Each front post of a desk hutch is dressed as a classical column. Please design the shaft.

It stands upright against the flat face of a solid cherry post, between two collars 1052 mm apart. The collar faces that it meets are 56 mm wide and stand 15 mm out from the post; the shaft should look slimmer than they do. In the post, on the shaft's centre line, are three 6 mm holes, 17 mm deep, at 110, 526 and 942 mm above the lower collar. They are for fluted dowels 25 mm long.

It carries no load but takes knocks from chairs and hands. The room's humidity runs from 30 to 60 %. Two a hutch, so 800 a year.

The shaft is solid cherry with its grain upright, as in the post, so the two swell together and can be glued over the full length.

At 54 x 14 mm it sits 1 mm inside the collars at both sides and in front. That small step hides slight differences in fit. Both front edges have a 12 mm radius. This leaves a 30 mm flat in front and 2 mm of straight side at the post, so there is no feather edge to chip.

Three holes in the flat back match the post's. A dowel goes 16 mm into the post and 9 into the shaft, so the holes here are 10 mm deep, with 1 mm for glue, and leave 4 mm of wood in front. The dowels set the position while the glue cures. The shape is a planed strip, rounded on two edges and bored from behind.

The model, in CadQuery:

```python
"""Pilaster."""

import cadquery as cq

PLINTH = 32
CAPITAL_Z = 1112
COLLAR = 14
PILASTER, PILASTER_T, PILASTER_R = 54, 14, 12
PILASTER_Z = PLINTH + COLLAR
DOWEL = 6
DOWEL_IN = 9
PILASTER_DOWELS = [156, 572, 988]


dowel_holes = (
    cq.Workplane("XZ")
    .pushPoints([(0, z - PILASTER_Z) for z in PILASTER_DOWELS])
    .circle(DOWEL / 2)
    .extrude(DOWEL_IN + 1)
)

pilaster = (
    cq.Workplane("XY", origin=(0, -PILASTER_T, 0))
    .box(PILASTER, PILASTER_T, CAPITAL_Z - COLLAR - PILASTER_Z, centered=(True, False, False))
    .edges("|Z and <Y")
    .fillet(PILASTER_R)
    .cut(dowel_holes)
)

result = pilaster
```
